We need the handle for the lid of a charcoal grill, 30,000 a year. The cook lifts the lid by it, with 40 N at most, often with a glove and sometimes without.

It stands on the lid's upright front, where two M6 screws come through from inside, 265 apart on one level. At each screw an insulating washer, 18 across and 1.5 thick, lies on the lid. On it comes a threaded plug with a 1 mm head, which is brazed into the handle's end. The plug is 14 long overall and can be turned to any body diameter from 9 up, so each end needs a straight round bore for it.

Leave at least 60 clear between lid and grip, and at least 100 of straight grip. The lid's inside can reach 400 °C; rain and sun do the rest.

A bent tube gives grip, legs and plug bores in one piece, and conducts less heat to the hand than solid bar. I use S235 tube, 13 × 1.5, whose 10 mm bore suits the plugs.

Strength is not the issue: 40 N in the middle gives at most 40 × 265 / 4 / 140 = 19 MPa.

The legs are 265 apart and the grip's axis stands 75 from their ends. With washer and plug head that leaves 71 between lid and grip, enough for a glove. The two bends have a 45 radius, gentle for this tube, and leave 175 of straight grip. Each leg keeps 30 straight, so the plug sits in round, unbent bore.

The handle is bent on a tube bender and powder coated after the plugs are brazed in, so that brazing heat cannot spoil the coat. Whether the grip stays cool enough for a bare hand must be tested.

The model, in FreeCAD:

```python
"""Lid handle. Its ends are at z = 0, which is 2.5 off the lid's front; z points out from the lid."""

import math

import FreeCAD as App
import Part
from FreeCAD import Vector

LID_TUBE = 13
LID_SPAN = 265
LID_REACH = 75
LID_BEND = 45
TUBE_WALL = 1.5
diameter = LID_TUBE
span = LID_SPAN
reach = LID_REACH
radius = LID_BEND
wall = TUBE_WALL

start = Vector(-span / 2, 0, 0)
left_low = Vector(-span / 2, 0, reach - radius)
left_top = Vector(-span / 2 + radius, 0, reach)
right_top = Vector(span / 2 - radius, 0, reach)
right_low = Vector(span / 2, 0, reach - radius)
end = Vector(span / 2, 0, 0)

inset = radius * (1 - math.sqrt(0.5))
left_mid = Vector(-span / 2 + inset, 0, reach - inset)
right_mid = Vector(span / 2 - inset, 0, reach - inset)

path = Part.Wire([
    Part.LineSegment(start, left_low).toShape(),
    Part.Arc(left_low, left_mid, left_top).toShape(),
    Part.LineSegment(left_top, right_top).toShape(),
    Part.Arc(right_top, right_mid, right_low).toShape(),
    Part.LineSegment(right_low, end).toShape(),
])


def sweep_circle(r):
    profile = Part.Wire([Part.makeCircle(r, start)])
    return path.makePipeShell([profile], True, False)


handle = sweep_circle(diameter / 2).cut(sweep_circle(diameter / 2 - wall))

result = handle
Part.show(result)
```
